Where one pair of scissor arms meets the top beam of an axle jack, two rollers side by side let the arm ends travel 129 mm as the jack rises. Each turns on a 40 mm steel axle and fits between a guide plate, whose face is 10 mm from the jack's middle, and an arm, whose face is at 81 mm. The flat steel track it rolls under lies 27 mm above the axle's centre and reaches 75 mm from the middle. At full height under the rated 66.7 kN, each roller carries about 20 kN. Movement is slow, and grease is renewed at each service. Production takes 300 a year.

High load, slow rolling and very little height call for a plain steel roller straight on its axle; a rolling bearing has no room here. The track's distance fixes the outside at 54 mm. With a bore of 40.2 mm that leaves a wall of 6.9 mm.

C45 gives a harder surface than the structural steel it rolls on. The roller is turned from bar, bored and blackened.

Length is the one free way to lower the contact pressure, so the roller takes nearly the whole gap: 70 mm of 71, with 0.5 mm of play at each end. About 64 mm of that lies under the track, which brings the line load to 20 kN / 64 mm, or some 310 N/mm. Chamfers of 1 mm keep the rims from digging into the track and the guide plate.

The model, in FreeCAD:

```python
"""Top roller."""

import FreeCAD as App
import Part
from FreeCAD import Vector

JACK_PIN = 40
TOP_ROLLER_L = 70
TOP_RISE = 35
ROLLER_PLATE_T = 8
TOP_ROLLER_D = 2 * (TOP_RISE - ROLLER_PLATE_T)
d = TOP_ROLLER_D
bore = JACK_PIN + 0.2
length = TOP_ROLLER_L
edge = 1

roller = Part.makeCylinder(d / 2, length)
rims = [e for e in roller.Edges if isinstance(e.Curve, Part.Circle)]
roller = roller.makeChamfer(edge, rims)

result = roller.cut(Part.makeCylinder(bore / 2, length + 2, Vector(0, 0, -1)))
Part.show(result)
```
